Each half of a food scoop hangs from a steel finger, and this piece fixes the finger to the block above. An M6 stud in the block is the datum. The piece lies in a groove 16.3 mm wide and 1.5 mm deep and is clamped from below by a nut 17 mm across flats, whose 16 mm grip reaches 44 mm down. The finger is 6 mm thick and 11 mm wide at its root and leans 14° toward the nut on its way down. Closing the scoop loads the finger with 62 N, 167 mm below the piece. It is washed daily above open food. With six in each machine, 1,200 are needed a year.

The finger leans toward the nut, and that sets the length. With its root 27 mm from the stud, the finger still passes the nut's grip with about 3 mm to spare at the lower end. The plate runs from 10 mm behind the stud, just covering the nut, to 34 mm ahead, beyond the finger's weld.

It is 16 mm wide. In the 16.3 mm groove it cannot turn, so one stud is enough and the finger always points the same way.

The load gives 62 x 0.167 = 10.4 N m. Between nut and finger the section is 16 x 6 mm, with a modulus of 96 mm³, so the stress is 108 MPa, about half the yield of 304. The laser cuts the outline, with 5 mm corners, and the 6.6 mm stud hole. Tumbling then takes off the burr, which could otherwise hold food.

The model, in FreeCAD:

```python
"""Finger foot."""

import FreeCAD as App
import Part
from FreeCAD import Vector

FINGER_FOOT = (16, 44, 6)
CLEAR = {2.5: 2.9, 3: 3.4, 4: 4.5, 5: 5.5, 6: 6.6, 8: 9}


def slab(size, t, r, at=(0, 0)):
    """A rectangle with round corners, extruded t from the XY plane."""
    corner = Vector(at[0] - size[0] / 2, at[1] - size[1] / 2, 0)
    box = Part.makeBox(size[0], size[1], t, corner)
    upright = [e for e in box.Edges if abs(e.CenterOfMass.z - t / 2) < 1e-6]
    return box.makeFillet(r, upright)


def make_finger_foot():
    foot = slab(FINGER_FOOT[:2], FINGER_FOOT[2], 5, (0, FINGER_FOOT[1] / 2 - 10))
    hole = Part.makeCylinder(CLEAR[6] / 2, FINGER_FOOT[2] + 2, Vector(0, 0, -1))
    return foot.cut(hole)


result = make_finger_foot()
Part.show(result)
```
